This pin joins the front and rear boxes of a robotic mower and lets them roll 10° each way. All distances run rearward from the front box's mounting face.

That face has a 24.2 mm locating hole with an O-ring recess 28 mm across, and four holes for M5 screws from inside, on a 37 mm circle. Two 25 mm bushes, each 16.5 mm long, sit in a nylon housing; their outer flange faces are at 7.5 and 55.5 mm. The housing can grow by 0.5 mm when wet and must not jam. Between the bushes sits an O-ring, 24.5 mm inside with 2 mm cord, which the pin enters from the front.

Two cables pass through the pin with their plugs on, 18 mm across at most. Behind the joint there is room up to 80 mm. The pin must not pull out of the housing. Load: 130 N upward, 375 mm ahead of the face. Outdoors, wet. 4,000 a year.

The plugs fix the bore at 20 mm and the bushes fix the outside at 24.95 mm. What remains is a thin tube, so I check it first: at the shoulder the load bends it with 130 × 382.5 = 50 N m, which gives 56 MPa. Stainless 303 carries that, resists the wet and turns well.

The front end is a 48 mm flange, 7.5 mm thick, with four M5 threads. A 24 mm spigot, 3 mm long, centres it in the front box. The flange's rear face is the shoulder for the front bush.

At the rear a groove takes a 24 mm circlip behind a 1 mm washer. It is placed to leave at least 0.6 mm of end play, more than the housing's growth.

The tail is stepped down to 23.9 mm, so the O-ring slides over the groove's edges without being cut. A 20° cone then leads the ring up on to the journal.

The model, in FreeCAD:

```python
"""Pivot pin, along Z. z counts forward, and the front box's mounting face is at z = 110."""

import math
import FreeCAD as App
import Part
from FreeCAD import Vector

HOUSING_ENDS = (56, 101)
PIVOT_BUSH = (25, 28, 16.5, 35, 1.5)  # bore, outside, length, flange, its thickness
PIN_D, PIN_BORE, PIN_FLANGE_D, PIN_PCD, PIN_END, DECK_PAD, PIN_SPIGOT = 24.95, 20, 48, 37, 49, 110, 24  # the bore passes the cables' plugs, 18 across at most
PIN_GROOVE = (22.9, 51.6, 52.9)  # DIN 471, 24 x 1.2; it leaves the housing room to swell
PIN_TAIL, PIN_LEAD_ANGLE = 23.9, 20  # the O-ring clears the tail and its groove, and is then led on to the journal, ISO 3601-2


def turned(corners):
    """A section (radius, z) revolved about Z."""
    points = [Vector(x, 0, z) for x, z in corners]
    face = Part.Face(Part.makePolygon(points + points[:1]))
    return face.revolve(Vector(0, 0, 0), Vector(0, 0, 1), 360)


PIN_SHOULDER, PIN_NOSE = HOUSING_ENDS[1] + PIVOT_BUSH[4], DECK_PAD + 3
PIN_LEAD = (PIN_D - PIN_TAIL) / 2 / math.tan(math.radians(PIN_LEAD_ANGLE))

r, tail, rim, spigot, (groove, g0, g1) = PIN_D / 2, PIN_TAIL / 2, PIN_FLANGE_D / 2, PIN_SPIGOT / 2, PIN_GROOVE
pin = turned([(PIN_BORE / 2, PIN_END), (tail - 0.3, PIN_END), (tail, PIN_END + 0.3), (tail, g0), (groove / 2, g0), (groove / 2, g1), (tail, g1), (r, g1 + PIN_LEAD), (r, PIN_SHOULDER),
              (rim - 0.5, PIN_SHOULDER), (rim, PIN_SHOULDER + 0.5), (rim, DECK_PAD), (spigot, DECK_PAD), (spigot, PIN_NOSE - 0.5), (spigot - 0.5, PIN_NOSE), (PIN_BORE / 2, PIN_NOSE)])
for angle in (45, 135, 225, 315):
    a = math.radians(angle)
    at = Vector(PIN_PCD / 2 * math.cos(a), PIN_PCD / 2 * math.sin(a), PIN_SHOULDER)
    pin = pin.cut(Part.makeCylinder(5 / 2, DECK_PAD - PIN_SHOULDER, at))  # M5

result = pin
Part.show(result)
```
